A cover plate is needed for the rear deck of a walk-behind lifter. It closes the deck's box section and steadies the upright steering column.

- Datum: column axis, at the height of the deck sides' top edges.
- Column: 70 mm round, passes through.
- Deck sides: two upright plates, 6 mm thick, outer faces 46 mm left and right.
- Front: an 80 mm wide mast, leaning forward toward its foot at 15°. Its rear face is 178 mm ahead at the datum height.
- Rear: a cross plate, its front face 244 mm behind.
- Counterweights hang outside the sides, from 90 mm outward, with their tops at the datum height.
- A loose control lead lies on top.
- Load: up to 6 kN from the column in any level direction (rear wheels scrubbing).
- Rain and grit. Yearly need: 150.

The column's push lies in the plate's own plane, so thin plate is enough. I use 6 mm S355, the same thickness as the sides it is welded to. At the column's hole, 176 − 70.4 = 105.6 mm of width is left: 6,000 / (105.6 × 6) = 9.5 MPa.

Width is the real choice. Cut flush with the sides at 92 mm, it would leave a 44 mm gap on each hand, into which the lead could drop. At 176 mm it overhangs the sides by 42 mm and stops 2 mm short of the counterweights. The overhang also gives a plain inside corner for the fillet weld along each side.

The hole is 70.4 mm, so the column slides through before it is welded. The front edge is cut square; against the leaning mast it touches at the top and opens slightly below. The blank is laser-cut, about 420 mm long, with 8 mm corners, and needs no bending.

CAD program (OpenSCAD, mm):

```openscad
// Deck top. y runs to the rear from the front axle, 1230 ahead of the column's axis; z = 0 is the plate's underside, at the datum height.
// DECK_Z and PIVOT_Z are heights above the ground.

$fn = 96;

WHEELBASE = 1230;
PLATE = 6;
PIVOT_Y = 1100;
PIVOT_Z = 1080;
LEAN = 15;
MAST_D = 140;
DECK_Z = [490, 630];
DECK_END = 1474;
DECK_HALF = 88;
COLUMN_D = 70;
WELD_GAP = 0.2;
eps = 0.01;

module rectangle(x0, x1, y0, y1, r) {
    offset(r = r) offset(delta = -r)
        translate([x0, y0]) square([x1 - x0, y1 - y0]);
}

// y of the mast's front (-1) or rear (1) face, or of its middle (0), at a height.
function mast_face(z, side) =
    PIVOT_Y + (z - PIVOT_Z) * tan(LEAN) + side * MAST_D / 2 / cos(LEAN);

difference() {
    linear_extrude(PLATE)
        rectangle(-DECK_HALF, DECK_HALF, mast_face(DECK_Z[1] + PLATE, 1), DECK_END, 8);
    translate([0, WHEELBASE, -eps])
        cylinder(d = COLUMN_D + 2 * WELD_GAP, h = PLATE + 2 * eps);
}
```
